A 220 kg battery box is hoisted in and out of a robot by two lugs, one on each long side. That makes 80 lugs a year. A spreader bar keeps the pull vertical, and two shackles with pins up to 22 mm go into each lug. Allow for twice the weight.

The box side is 1.9 mm S235 sheet, flat and free for at least 250 mm below zero. Zero is on that face, at the middle lid screw, level with the pack's centre of mass along the box. The lid's lip stands 3 mm out, from 12 mm below zero to 22 above. The screw's head reaches 6 mm out, and its key must get in with the lug in place. The lid has to lift straight off. You have 90 mm beside the box. It is dry in there.

The lid decides the shape. The lug is fixed to the box side below it, then cranks 25 mm outward and stands up beside it, so the lid lifts off and a shackle pin has room behind the plate.

It is laser cut and folded from 3.04 mm S235, which welds to the box. The lower flat, from 180 to 75 mm below zero, spreads the weld over the thin side; a proof lift at twice the weight has to confirm that the side holds. A width of 210 mm keeps the crank strong: twice half the pack is 2.16 kN, and over 25 mm that is 54 N m. On 210 x 3.04² / 6 = 323 mm³ the stress is 167 MPa, plus 3 of tension, against a yield of 235.

Three 28 mm eyes lie in a row at zero, 70 mm apart. Shackles take the outer two, and the key reaches the lid's screw through the middle one. The plate ends 34 mm above zero, leaving 20 mm over each eye.

The part in FreeCAD (millimetres):

```python
"""Lifting lug. Cranked clear of the lid. Shackles go in the outer eyes, and a key through the middle one to the lid's screw."""

from math import atan2, tan
import FreeCAD as App
import Part
from FreeCAD import Vector

SHEET = 3.04
BEND_R = 4  # inside radius
HOIST_EYE = 28
HOIST_PITCH = 70
HOIST_OFFSET = 25
X = Vector(1, 0, 0)


def edges_at(shape, points):
    """The edges across the sheet through points (x, z)."""
    return [e for e in shape.Edges if any(e.CenterOfMass.distanceToPoint(Vector(x, 0, z)) < 0.01 for x, z in points)]


half = HOIST_PITCH + 35
near = [(0, -180), (0, -75), (HOIST_OFFSET, -35), (HOIST_OFFSET, 34)]
drop = SHEET * tan(atan2(HOIST_OFFSET, 75 - 35) / 2)
far = [(SHEET, -180), (SHEET, -75 - drop), (HOIST_OFFSET + SHEET, -35 - drop), (HOIST_OFFSET + SHEET, 34)]

outline = [Vector(x, -half, z) for x, z in near + far[::-1]]
part = Part.Face(Part.makePolygon(outline + outline[:1])).extrude(Vector(0, 2 * half, 0))
part = part.makeFillet(BEND_R + SHEET, edges_at(part, [near[1], far[2]]))
part = part.makeFillet(BEND_R, edges_at(part, [far[1], near[2]]))

for k in (-1, 0, 1):
    part = part.cut(Part.makeCylinder(HOIST_EYE / 2, SHEET, Vector(HOIST_OFFSET, k * HOIST_PITCH, 0), X))

result = part
Part.show(result)
```
